Seal between a small plastic electrics box and its clear lid.

- The box's opening is 70 x 52 mm with R5 corners. Around it runs a step in the rim, 3.3 mm wide and 1.3 mm deep, open toward the inside.
- The lid is a flat acrylic sheet, 3 mm thick. It comes down on the rim outside the step, held by four small tapping screws at the corners of a 76 x 58 mm rectangle.
- It keeps out dust and splashes, with no pressure behind them, and has to seal again after the lid has been opened for service.
- The lid must not bow or crack between its screws.
- 200 are needed each year.

Four small screws and a thin acrylic lid can press only a soft seal, so I choose closed-cell sponge: it yields under little force and doesn't soak up water.

The ring follows the opening, 70 x 52 mm inside and 76 x 58 mm outside. Its 3 mm width leaves 0.3 mm in the step, so it drops in without stretching and has some room to spread.

Sheet of 2 mm in a 1.3 mm step is squeezed by 0.7 mm, or 35%. The lid stops on the rim, so the squeeze stays the same however hard the screws are turned, and the sponge isn't crushed flat between openings. It is laser-cut in one piece, so there is no joint to leak.

The part in CadQuery (millimetres):

```python
"""Lid gasket. Closed-cell sponge, drawn free; the lid squeezes it by 35%"""

import cadquery as cq

GASKET_T = 2
BOX_W = 70
BOX_H = 52
BOX_R = 5
LID_GASKET_W = 3


def box_outline(grown=0):
    """The junction box's inside, grown all round."""
    return (
        cq.Sketch()
        .rect(BOX_W + 2 * grown, BOX_H + 2 * grown)
        .vertices()
        .fillet(BOX_R + grown)
        .reset()
    )


gasket = (
    cq.Workplane("XY")
    .placeSketch(box_outline(LID_GASKET_W))
    .extrude(GASKET_T)
    .cut(cq.Workplane("XY").placeSketch(box_outline()).extrude(GASKET_T))
)

result = gasket
```
